Left wall of the cradle in which a 43 kg breaker slides on rails. Its inner face is at x −168; y runs rearward from the front face of the floor's apron, z up from the cradle's underside. Places are (y,z).

- Floor flange: M5 (62,18), (296,18); M10 earth bolt (107,18).
- Two guides at z 85.5 and 186: M6 at y 6 and 112, M5 at 321.
- Rail pad: M6 (235,164). Top bracket: M5 (145,421.5), (240,421.5).
- Cam pivot: M8 (249,308). Bush, 20 mm outside: (216,31). Stop pin, 2.5 mm: (19,95).
- Rear wall, face y 329: M8 at x −182, z 56.5 and 274.5; 7.7 mm pegs at z 28.5 and 303.5.
- A rail handle crosses the front edge from z 99 to 174.5. The floor's apron ends at y 3, z 45.5.
- Carrying grip: 110 × 56 at (179,372.5).
- Access to the cross shaft's crank, for pressing in its link stud: 18 mm (216,62).
- Sling: 9 mm at x −182, z 329, above the rear wall. Spare: seven 3.3 mm holes and a 3.2 × 7 slot, placed as in the program.

A short circuit loads the bush with 7.3 kN and the cam pivot with √(3.0² + 7.1²) = 7.7 kN. Indoors; 20,000 a year.

Most of this plate is a pattern of holes that must agree with each other, so I pierce and blank them together in 3 mm S235 sheet. Only the bush's and stop pin's holes are reamed.

Two ears fold outward at the rear, z 4 to 73.5 and 242 to 343, to meet the wall's bolts. Their holes are drilled after folding, so the bend can't shift them. The lower peg has an 8 mm hole and locates the wall; the upper has 9 mm, so the two pegs don't fight.

The cam pivot loads the sheet hardest: on its M8 bolt alone 7700/(8 × 3) = 321 MPa is beyond yield, so friction under the clamped pivot must help. This is to be tested. The racking link also pushes the cam up 17 mm inside the sheet, which tilts the pivot with 7.1 kN × 17 mm = 121 N·m. Shared by a 100 mm wide strip of sheet above and below, that is 60,500 × 6/(100 × 3²) = 403 MPa, again beyond yield. Even fully plastic, such a strip holds only 235 × 100 × 3²/4 = 52,900 N·mm, so as drawn the sheet is too weak here and the pivot would lean for good. It needs a 3 mm doubler welded all round to its outer face, y 199 to 299 and z 195 to 335, with the pivot's hole through both and a bolt 4 mm longer. That brings the bending down to 60,500 × 6/(100 × 6²) = 101 MPa. The same test must show that the pivot then doesn't lean for good.

The front edge is notched 14 mm deep from z 97.5 to 176, which leaves the rail handle 1.5 mm above and below.  The plate is powder coated, but masked at its seats and earth point, where a coat would insulate the joint.

CAD program (CadQuery, mm):

```python
"""Side plate left."""

import math
import cadquery as cq

DOWEL_FIT = 0.02  # a dowel's hole is reamed so much under

HEIGHT = 431.5
SHEET, BEND = 3, 2.5
SIDE_IN = 168
SIDE_OUT = SIDE_IN + SHEET
SIDE_FRONT = -22
APRON_TOP = 45.5
FLOOR_BOLTS = [(62, 18), (296, 18)]
EARTH = (107, 18)
SPARE_HOLES = [(92, 410.5), (96, 362), (70.5, 310), (74, 259.5), (12, 259.5), (62, 222.5), (19, 167)]
WALL_FRONT = 329
EAR_OUT, EAR_HOLE_X, EARS_Z = 191, 182, [(4, 73.5), (242, 343)]
WALL_BOLTS_Z, WALL_PEGS_Z, SLING_HOLE_Z = (56.5, 274.5), (28.5, 303.5), 329
GRIP_AT = (179, 372.5)
GRIP_HOLE = (110, 56)
TOP_BOLTS = [(y, 421.5) for y in (145, 240)]
SPARE_SLOT = (107, 423.5)
GUIDES_Z = (85.5, 186)
GUIDE_BOLTS_Y, GUIDE_END_BOLT_Y = (6, 112), 321
RAIL_PAD = (235, 164)
RAIL_GRIP_Z = (99, 174.5)
STOP_PIN = (19, 95)
CROSS_SHAFT = (216, 31)
STUD_ACCESS = (216, 62)
RACKING_CAM = (249, 308)


def side():
    """A workplane on the plate's outer face, looking inward; its coordinates are (y, z)."""
    return cq.Workplane("YZ", origin=(-SIDE_OUT, 0, 0))


def make_plate(*corners):
    """The flat sheet; a corner's third number is its radius."""
    plate = side().polyline([c[:2] for c in corners]).close().extrude(SHEET)
    for radius in sorted({c[2] for c in corners if len(c) > 2}):
        places = [c[:2] for c in corners if c[2:] == (radius,)]
        plate = (
            plate.edges("|X")
            .filter(lambda e: any(math.dist(p, (e.Center().y, e.Center().z)) < 1e-4 for p in places))
            .fillet(radius)
        )
    return plate


def make_ear(z0, z1):
    """A bent ear that carries the wall."""
    return (
        cq.Workplane("XY", origin=(0, 0, z0))
        .polyline([
            (-SIDE_IN, root - 1), (-SIDE_IN, WALL_FRONT), (-EAR_OUT, WALL_FRONT),
            (-EAR_OUT, WALL_FRONT - SHEET), (-SIDE_OUT, WALL_FRONT - SHEET), (-SIDE_OUT, root - 1),
        ])
        .close()
        .extrude(z1 - z0)
        .edges("|Z and >X and >Y").fillet(BEND + SHEET)
        .edges(cq.selectors.NearestToPointSelector((-SIDE_OUT, WALL_FRONT - SHEET, (z0 + z1) / 2))).fillet(BEND)
    )


root = WALL_FRONT - SHEET - BEND
(low0, low1), (high0, high1) = EARS_Z
notch = (RAIL_GRIP_Z[0] - 1.5, RAIL_GRIP_Z[1] + 1.5)

part = make_plate(
    (20, 0), (root - 3, 0), (root - 3, low0), (root, low0), (root, low1), (root - 2, low1), (root - 2, low1 + 3), (WALL_FRONT, low1 + 3),
    (WALL_FRONT, high0 - 3), (root - 2, high0 - 3), (root - 2, high0), (root, high0), (root, high1), (282, high1, 3), (282, HEIGHT, 2),
    (68, HEIGHT, 2), (40, 387, 2), (SIDE_FRONT, 387, 24), (SIDE_FRONT, notch[1], 1.5), (-8, notch[1], 1.5), (-8, notch[0], 1.5),
    (SIDE_FRONT, notch[0], 3), (SIDE_FRONT, APRON_TOP + 0.3, 5), (7, APRON_TOP + 0.3, 1.5), (7, SHEET + 0.3), (20, SHEET + 0.3),
)
for z0, z1 in EARS_Z:
    part = part.union(make_ear(z0, z1))

for heights, diameter in (((*WALL_BOLTS_Z, WALL_PEGS_Z[1], SLING_HOLE_Z), 9), (WALL_PEGS_Z[:1], 8)):  # the lower peg locates the wall
    part = part.cut(
        cq.Workplane("XZ", origin=(0, WALL_FRONT, 0))
        .pushPoints([(-EAR_HOLE_X, z) for z in heights])
        .circle(diameter / 2)
        .extrude(WALL_FRONT - root)
    )

part = part.cut(side().center(*GRIP_AT).rect(*GRIP_HOLE).extrude(SHEET).edges("|X").fillet(2))
part = part.cut(side().center(*SPARE_SLOT).rect(3.2, 7).extrude(SHEET))

for centres, diameter in (
    ([*TOP_BOLTS, *FLOOR_BOLTS, *[(GUIDE_END_BOLT_Y, z) for z in GUIDES_Z]], 5.5),
    ([RAIL_PAD, *[(y, z) for y in GUIDE_BOLTS_Y for z in GUIDES_Z]], 6.6),
    ([RACKING_CAM], 8.4),
    ([EARTH], 10.5),
    ([CROSS_SHAFT], 20),
    ([STUD_ACCESS], 18),
    (SPARE_HOLES, 3.3),
    ([STOP_PIN], 2.5 - DOWEL_FIT),
):
    part = part.cut(side().pushPoints(centres).circle(diameter / 2).extrude(SHEET))

result = part
```
